Two of these turn with the hand lever's shaft inside a clamp and pull the piston rod through flat links. Datum: shaft axis and the clamp's middle plane; mm.
- Shaft: 10 mm square, 11.5 over the corners, from 0.7 to 9.3 outward of the middle plane. Nearer the middle is a round collar, 11.5 in diameter, that keeps this piece from moving inward.
- Link: 5 mm eye, 2.5 thick, from 3.7 to 6.2, centred 22.3 from the axis, in line with the square's flats.
- The rod's clevis passes 8 mm from the axis. Its neck lies inward of the link, with its face at 3.5, and keeps the link on.
- Outward lie the end of the shaft's bush, 10 inside and 11.6 outside, at 9.4 and the housing wall at 9.5; they take the endwise push.
- Load: 11 N·m of torque, 0.85 kN at the link, either way.
- No room for a nut or ring outside the link.
- Make 1,200 a year.

There are only 3.3 mm between the link and the housing's wall, so a separate pin with a head has no place. I mill plate, boss and stud from one piece of tempered 42CrMo4. It stays tough rather than hard, because the stud is a short cantilever; the link's eye can be the hard partner.

The plate is 2.9 mm thick, from 6.4 to 9.3, and clears both link and wall by 0.2 mm. The stud is 4.96 mm and reaches in to 3.7, the full thickness of the link. At its root it sees 850 × 1.45/12 = about 100 MPa.

The boss runs in to 0.8, which gives the broached square 8.5 mm of length, and leaves the piece 0.2 mm of play between the collar and the bush's end, with the wall 0.1 mm behind that. The shaft's own push doesn't pass through it: the corners of the shaft's square end at 9.3 too, and meet the bush after 0.1 mm. The boss is 14.5 mm across. That leaves 1.45 mm outside the square's corners and 0.75 mm to the passing clevis, so it can't grow.

CAD program (build123d, mm):

```python
"""Lever crank. Plate, boss and the stud for the link are one piece; the two bosses cover the shaft's middle square up to its collar."""

from math import acos, atan2, cos, degrees, dist, radians, sin
from build123d import *

RUN = 0.04  # comes off a shaft that runs
LEAD = 0.3  # lead-in of pins, bushes and seats
LEVER_CRANK = 22.3
STUD_D = 5
LEVER_LINK_Z = 3.7
BOSS_D, BOSS_PLAY, STUD_EYE_R, LEVER_CRANK_T, LEVER_CRANK_Z = 14.5, 0.1, 5, 2.9, 6.4
LEVER_D = 10
LEVER_MIDDLE_D = 11.5  # its square for the cranks is as wide as the bushes' bores
MIDDLE_COLLAR = 1.4  # left round between the cranks, to keep them apart


def polar(r, angle, about=(0, 0)):
    return about[0] + r * cos(radians(angle)), about[1] + r * sin(radians(angle))


def heading(a, b):
    return degrees(atan2(b[1] - a[1], b[0] - a[0]))


MIDDLE_HALF = LEVER_CRANK_Z + LEVER_CRANK_T
BOSS_Z = MIDDLE_COLLAR / 2 + BOSS_PLAY
UP = (Align.CENTER, Align.CENTER, Align.MIN)


def hull(*circles):
    """The outline that a belt takes round circles (x, y, radius), listed anticlockwise."""
    pairs = list(zip(circles, circles[1:] + circles[:1]))
    normals = [heading(a, b) - degrees(acos(max(-1, min(1, round((a[2] - b[2]) / dist(a[:2], b[:2]), 12))))) for a, b in pairs]
    with BuildSketch(mode=Mode.PRIVATE) as shape:
        with BuildLine():
            for k, (a, b) in enumerate(pairs):
                CenterArc(a[:2], a[2], normals[k - 1], (normals[k] - normals[k - 1]) % 360)
                start, end = polar(a[2], normals[k], a), polar(b[2], normals[k], b)
                if dist(start, end) > 0.01:
                    Line(start, end)
        make_face()
    return shape.sketch


def square(flats, corners_d, turn=0):
    """A square milled on a round."""
    with BuildSketch(mode=Mode.PRIVATE) as shape:
        Rectangle(flats, flats, rotation=turn)
        Circle(corners_d / 2, mode=Mode.INTERSECT)
    return shape.sketch


def lever_crank_outline():
    return hull((0, 0, BOSS_D / 2), (LEVER_CRANK, 0, STUD_EYE_R))


def crank_hole():
    return square(LEVER_D, LEVER_MIDDLE_D + 0.1)


with BuildPart() as crank:
    extrude(Pos(0, 0, LEVER_CRANK_Z) * lever_crank_outline(), LEVER_CRANK_T, dir=(0, 0, 1))
    with Locations((0, 0, BOSS_Z)):
        Cylinder(BOSS_D / 2, LEVER_CRANK_Z - BOSS_Z, align=UP)
    with Locations((LEVER_CRANK, 0, LEVER_LINK_Z)):
        Cylinder((STUD_D - RUN) / 2, LEVER_CRANK_Z - LEVER_LINK_Z, align=UP)
    chamfer(crank.edges().filter_by_position(Axis.Z, LEVER_LINK_Z - 0.01, LEVER_LINK_Z + 0.01), LEAD)
    extrude(crank_hole(), MIDDLE_HALF, mode=Mode.SUBTRACT)

result = crank.part
```
